The middle of three stacked case parts of a model-car steering servo, 40.5 x 20 mm in plan. It carries motor, angle sensor and gear axes. Heights z are from the servo's base, x from its middle.

- Covers meet it at z 2.8 and 23. The upper, 37.9 x 17.4 inside, must be centred. Four 2 mm screws pass at x ±17.8, y ±7.6.
- x -10: motor 17 x 18, face at z 22, boss 4.5 x 1, M1.6 screws at y ±5.5; its pinion reaches z 25.4. Above, a 1.48 pin from z 27.2; gear 2, bore 7, rests at z 29.5.
- x -1: 3 mm pin seat, flanged at z 23.7; gear 1, 15.7 across, at z 24 to 25.1.
- x 10: bearing 6 x 10 x 3 from z 27.1, loaded 120 N sideways. Sensor from z 17.3, shaft 3, bush 4 x 3 above its 4.5 body, 1 mm ears, 1.6 screws at y ±6.6.
- 1 mm board on z 2.8; lead seal 6.2 x 3 at the +x end.
- 30,000 a year.

So many seats in one piece, 30,000 times a year, call for injection moulding; glass-filled nylon keeps them stiff. The 17 mm motor leaves walls of 1.0 mm at the lower mouth and 1.3 mm at the deck.

A 1.7 mm deck carries both sides. The motor pinion rises on gear 2's axis, so a hood bridges it and holds the pin in its roof. The hood is open toward gear 1, which slides in sideways; the rim round the deck is broken over 17.6 mm to let it pass.

A hollow post carries the bearing and lets the sensor's shaft through. Its foot sees 120 N x 4.9 mm = 590 N mm, about 22 MPa on the plain ring; three ribs help. One side is flat to clear gear 1.

Moulded fits scatter, so twelve crush ribs grip the bearing and eight on the rim centre the cover. Ribs down the side walls end as ledges 0.15 mm over the board.

The model, in build123d:

```python
"""Middle case."""

from math import radians, tan
from build123d import *

OUTPUT_X = 10
CENTRE_X = OUTPUT_X - 11  # gears 1 and 3
MOTOR_X = CENTRE_X - 9  # motor and gear 2
CASE_L, CASE_W, CASE_R = 40.5, 20, 1  # at z 28 (TAB_Z), on the upper cover; the case narrows from there down
WALL = 1.3
DRAFT = 0.5
SHUT_OFF = 5  # draft of notches and recesses
LEAD_IN = 0.3
LOWER_SEAM = 2.8
UPPER_SEAM = 23
INSIDE_R, CORNER_R = 0.4, 0.55
SCREW_X, SCREW_Y = 17.8, 7.6  # case screws
SCREW_CLEAR = 2.25
COLUMN_R = 2.1
TAB_Z = 28
DECK_UNDER, DECK_TOP = 22, 23.7
ROOM_INSET = 1.2  # of the motor room, at its mouth
SPIGOT_TOP, SPIGOT_T, SPIGOT_PLAY, SPIGOT_GAP = 25, 0.9, 0.12, 17.6  # the rim round the deck is broken where gear 1 slides in
CRUSH_R, CRUSH_BITE = 0.6, 0.04  # ribs that give way to the scatter of a moulded fit
SPIGOT_RIB_X, SPIGOT_RIB_Y = 12.5, 3.2
HOOD_SLOPE, PILOT_PLAY, BUSH_PLAY, BOARD_PLAY = 3, 0.04, 0.1, 0.15
HOOD_D, HOOD_MOUTH, HOOD_ROOF, HOOD_SHOULDER, HOOD_TOP = 6.3, 0.8, 25.7, 26.8, 29.5
THRUST_D, THRUST_H = 3.2, 0.2
POST_D, POST_FLAT, POST_BORE, POST_PLAY, POST_CRUSH_RIBS = 6.8, 2.98, 3.2, 0.08, 12
RIB_T, POST_RIB_H, POST_RIB_END = 0.9, 3, 6.5
LEDGE_X, LEDGE_Y = (-2.6, 5.5), 6.7
EXIT_W, EXIT_H, EXIT_R = 6.2, 3, 0.8  # notch for the grommet
BREAK = 0.1  # the crush ribs end this far below the tops of the rim and the post
PIN_D, CENTRE_PIN_L, HOOD_PIN_L = 1.48, 13.6, 8.8  # hardened and ground; the running play comes off the pin
PIN_LEAD = 0.2
SEAT_D = 3
SEAT_PRESS = 0.03
DECK_SEAT_DEPTH = 1.6
SEAT_FLANGE_T = 0.3
FLOAT = 0.05
DECK_SEAT_Z = DECK_TOP + SEAT_FLANGE_T
CENTRE_PIN_Z = DECK_SEAT_Z - DECK_SEAT_DEPTH
HOOD_PIN_Z = CENTRE_PIN_Z + CENTRE_PIN_L - HOOD_PIN_L
OUTPUT_Z = 27.1
BEARING = (6, 10, 3)  # two MR106, 218 N static, for 120 N at stall: bore, outside, width
POST_TOP = OUTPUT_Z + BEARING[2] - 2 * FLOAT
MOTOR_BOSS_D = 4.5
MOTOR_SCREW_Y = 5.5
SMALL_CLEAR = 1.8
POT_H = 4.5
POT_Z = 17.3
POT_BUSH_D = 4
POT_BUSH_H = 3
EAR_Y, EAR_D, EAR_T = 6.6, 3.4, 1
POT_PILOT = 1.25
POT_PILOT_L = 4.6
BOARD_T = 1
UP = (Align.CENTER, Align.CENTER, Align.MIN)
DOWN = (Align.CENTER, Align.CENTER, Align.MAX)
OUTPUT_AXIS, MOTOR_AXIS = (Axis((x, 0, 0), (0, 0, 1)) for x in (OUTPUT_X, MOTOR_X))
SCREW_PLACES = [(sx * SCREW_X, sy * SCREW_Y) for sx in (-1, 1) for sy in (-1, 1)]
MOTOR_SCREW_PLACES = [(MOTOR_X, side * MOTOR_SCREW_Y) for side in (-1, 1)]
EAR_PLACES = [(OUTPUT_X, side * EAR_Y) for side in (-1, 1)]


def lean(height, degrees=DRAFT):
    return height * tan(radians(degrees))


def level(z):
    return Plane.XY.offset(z)


UPPER_INSET = lean(TAB_Z - UPPER_SEAM)
LOWER_INSET = UPPER_INSET + lean(UPPER_SEAM - LOWER_SEAM)
END_FACE = CASE_L / 2 - LOWER_INSET


def case_outline(inset):
    with BuildSketch() as outline:
        RectangleRounded(CASE_L - 2 * inset, CASE_W - 2 * inset, CASE_R - inset)
    return outline.sketch


def corners(radius):
    """The four corners of the case, each rounded about its screw."""
    side = 8
    with BuildSketch() as lobes:
        with GridLocations(2 * (SCREW_X - radius) + side, 2 * (SCREW_Y - radius) + side, 2, 2):
            RectangleRounded(side, side, radius)
    return lobes.sketch


def room_outline(inset, column, corner=0):
    """The inside of the case, between its walls and screw columns."""
    with BuildSketch() as outline:
        Rectangle(CASE_L - 2 * inset, CASE_W - 2 * inset)
        add(corners(column), mode=Mode.SUBTRACT)
        if corner:
            fillet(outline.vertices().filter_by(lambda v: abs(v.X) > SCREW_X + corner or abs(v.Y) > SCREW_Y + corner), corner)
    return outline.sketch


def room_sections(mouth, far_end, inset, column, corner=0):
    """Two sections of the inside, narrowing by the draft, to loft between."""
    less = lean(abs(far_end - mouth))
    return [level(mouth) * room_outline(inset, column, corner), level(far_end) * room_outline(inset + less, column + less, corner)]


def room(mouth, ceiling, inset):
    """The room under the deck, with its corners rounded."""
    with BuildPart() as inside:
        loft(room_sections(mouth, ceiling, inset, COLUMN_R, CORNER_R))
        fillet(inside.edges().group_by(Axis.Z)[-1], INSIDE_R)
    return inside.part


def half_section(points):
    """Radius and height of a turned piece, ready to revolve about z."""
    with BuildSketch(Plane.XZ) as section:
        Polygon(*points, align=None)
    return section.sketch


def notch_section(grow=0, under=0):
    """The grommet's notch, seen along x."""
    half, foot, top = EXIT_W / 2 + grow, LOWER_SEAM - under, LOWER_SEAM + EXIT_H + grow
    narrow = half - lean(top - foot, SHUT_OFF)
    with BuildSketch() as section:
        Polygon((-half, foot), (half, foot), (narrow, top), (-narrow, top), align=None)
        fillet(section.vertices().group_by(Axis.Y)[-1], EXIT_R + grow)
    return section.sketch


def hood_radius(z):
    """The hood narrows from the motor's pilot hole upward, so that the mould's halves shut on a slope."""
    return (MOTOR_BOSS_D + PILOT_PLAY) / 2 - lean(z - DECK_TOP, HOOD_SLOPE)


def hood_bore():
    pilot = hood_radius(DECK_TOP)
    with BuildPart() as bore:
        revolve(Pos(MOTOR_X) * half_section([
            (0, DECK_UNDER), (pilot + LEAD_IN, DECK_UNDER), (pilot, DECK_UNDER + LEAD_IN), (pilot, DECK_TOP),
            (hood_radius(HOOD_ROOF), HOOD_ROOF), (0, HOOD_ROOF)]), MOTOR_AXIS)
    return bore.part


def crush_rib(height):
    """Stands with its crest on the z axis and its body toward -x, and leads in at its top."""
    with BuildPart() as rib:
        with Locations((-CRUSH_R, 0)):
            Cone(CRUSH_R, CRUSH_R - lean(height), height, align=UP)
        chamfer(rib.edges().group_by(Axis.Z)[-1], LEAD_IN)
    return rib.part


board_top = LOWER_SEAM + BOARD_T + BOARD_PLAY
with BuildPart() as case:
    # shell, narrowing toward the foot, so that the servo tilts into a chassis opening of 41 x 20.5
    extrude(level(UPPER_SEAM) * case_outline(UPPER_INSET), LOWER_SEAM - UPPER_SEAM, taper=DRAFT)

    # the deck and its rim stand up as the top cover's spigot; eight crush ribs centre the cover before the pins meet their seats
    spigot_inset, spigot_column = WALL + SPIGOT_PLAY, COLUMN_R + 2 * SPIGOT_PLAY
    loft(room_sections(UPPER_SEAM, SPIGOT_TOP, spigot_inset, spigot_column, CORNER_R))
    chamfer(case.edges().group_by(Axis.Z)[-1], LEAD_IN)
    crest_x, crest_y = (size / 2 - WALL + CRUSH_BITE for size in (CASE_L, CASE_W))
    for turn, crest, spread in ((0, crest_x, SPIGOT_RIB_Y), (90, crest_y, SPIGOT_RIB_X)):
        with Locations(level(UPPER_SEAM)), PolarLocations(crest, 2, turn), GridLocations(0, 2 * spread, 1, 2):
            add(crush_rib(SPIGOT_TOP - UPPER_SEAM - BREAK))
    loft(room_sections(SPIGOT_TOP, DECK_TOP, spigot_inset + SPIGOT_T, spigot_column + SPIGOT_T), mode=Mode.SUBTRACT)
    with BuildSketch(level(DECK_TOP)), Locations((CENTRE_X, 0)):
        Rectangle(SPIGOT_GAP, CASE_W)
    extrude(amount=SPIGOT_TOP - DECK_TOP, taper=-SHUT_OFF, mode=Mode.SUBTRACT)

    add(room(LOWER_SEAM, DECK_UNDER, ROOM_INSET), mode=Mode.SUBTRACT)
    with Locations([(x, y, LOWER_SEAM) for x, y in SCREW_PLACES]):
        Cone(SCREW_CLEAR / 2 + lean(UPPER_SEAM - LOWER_SEAM), SCREW_CLEAR / 2, UPPER_SEAM - LOWER_SEAM, align=UP, mode=Mode.SUBTRACT)
    extrude(Plane.YZ.offset(END_FACE - 2 * WALL) * notch_section(), 3 * WALL, mode=Mode.SUBTRACT)

    # ribs that stiffen the side walls and end as ledges over the board
    grow = lean(DECK_UNDER - board_top)
    rib_in, rib_out = LEDGE_Y - grow, CASE_W / 2 - WALL / 2
    with BuildSketch(level(DECK_UNDER)):
        with Locations([(x, side * (rib_in + rib_out) / 2) for x in LEDGE_X for side in (-1, 1)]):
            Rectangle(RIB_T + 2 * grow, rib_out - rib_in)
    extrude(amount=board_top - DECK_UNDER, taper=DRAFT)

    # bosses for the potentiometer's ears
    with BuildSketch(level(DECK_UNDER)):
        with Locations(EAR_PLACES):
            Circle(EAR_D / 2)
        with Locations([(OUTPUT_X, side * (EAR_Y + rib_out) / 2) for side in (-1, 1)]):
            Rectangle(WALL, rib_out - EAR_Y)
    extrude(amount=POT_Z + EAR_T - DECK_UNDER, taper=DRAFT)

    # hood over the motor pinion: open toward gear 1, with the second pin on its roof
    with Locations((MOTOR_X, 0, DECK_TOP)):
        Cone(HOOD_D / 2, HOOD_D / 2 - lean(HOOD_SHOULDER - DECK_TOP, HOOD_SLOPE / 2), HOOD_SHOULDER - DECK_TOP, align=UP)
    with Locations((MOTOR_X + HOOD_MOUTH, 0, DECK_TOP)):
        Box(HOOD_D, HOOD_D + 1, HOOD_SHOULDER - DECK_TOP, align=(Align.MIN, Align.CENTER, Align.MIN), mode=Mode.SUBTRACT)
    with Locations((MOTOR_X, 0, HOOD_ROOF)):
        Cone(hood_radius(HOOD_ROOF), hood_radius(HOOD_TOP - THRUST_H), HOOD_TOP - THRUST_H - HOOD_ROOF, align=UP)
    with Locations((MOTOR_X, 0, HOOD_TOP)):
        Cylinder(THRUST_D / 2, THRUST_H, align=DOWN)
    add(hood_bore(), mode=Mode.SUBTRACT)
    with Locations((MOTOR_X, 0, HOOD_PIN_Z)):
        Cylinder(PIN_D / 2, HOOD_TOP - HOOD_PIN_Z, align=UP, mode=Mode.SUBTRACT)  # a push fit
    with Locations((MOTOR_X, 0, HOOD_TOP)):
        Cone(PIN_D / 2, PIN_D / 2 + PIN_LEAD, PIN_LEAD, align=DOWN, mode=Mode.SUBTRACT)

    # hollow post, flat where gear 1 passes and ribbed on the other sides; the lower bearing is pressed over its crush ribs
    with BuildSketch(level(OUTPUT_Z)), Locations((OUTPUT_X, 0)):
        Circle(POST_D / 2)
        with Locations((-POST_FLAT, 0)):
            Rectangle(POST_D, POST_D, align=(Align.MAX, Align.CENTER), mode=Mode.SUBTRACT)
    extrude(amount=DECK_TOP - OUTPUT_Z, taper=-DRAFT)
    with Locations((OUTPUT_X, 0, OUTPUT_Z)):
        Cylinder((BEARING[0] - POST_PLAY) / 2, POST_TOP - OUTPUT_Z, align=UP)
    chamfer(case.edges().group_by(Axis.Z)[-1], LEAD_IN)
    with Locations((OUTPUT_X, 0, OUTPUT_Z)), PolarLocations(BEARING[0] / 2 + CRUSH_BITE, POST_CRUSH_RIBS, 180 / POST_CRUSH_RIBS):
        add(crush_rib(POST_TOP - OUTPUT_Z - BREAK))
    with BuildSketch(level(DECK_TOP)):
        with Locations((OUTPUT_X, 0)), PolarLocations(POST_RIB_END / 2, 3, -90, 270):
            Rectangle(POST_RIB_END, RIB_T)
    extrude(amount=POST_RIB_H, taper=2 * DRAFT)
    bush, bush_top = (POT_BUSH_D + BUSH_PLAY) / 2, POT_Z + POT_H + POT_BUSH_H + LEAD_IN
    passage = half_section([
        (0, DECK_UNDER), (bush + LEAD_IN, DECK_UNDER), (bush, DECK_UNDER + LEAD_IN), (bush, bush_top),
        (POST_BORE / 2 + lean(POST_TOP - bush_top), bush_top), (POST_BORE / 2, POST_TOP), (0, POST_TOP)])
    revolve(Pos(OUTPUT_X) * passage, OUTPUT_AXIS, mode=Mode.SUBTRACT)

    # holes for the centre pin's seat and the small screws
    with Locations((CENTRE_X, 0, DECK_UNDER)):
        Cylinder((SEAT_D - SEAT_PRESS) / 2, DECK_TOP - DECK_UNDER, align=UP, mode=Mode.SUBTRACT)
    with Locations([(x, y, DECK_UNDER) for x, y in MOTOR_SCREW_PLACES]):
        Cylinder(SMALL_CLEAR / 2, DECK_TOP - DECK_UNDER, align=UP, mode=Mode.SUBTRACT)
    with Locations([(x, y, POT_Z + EAR_T) for x, y in EAR_PLACES]):
        Cylinder(POT_PILOT / 2, POT_PILOT_L, align=UP, mode=Mode.SUBTRACT)

result = case.part
```
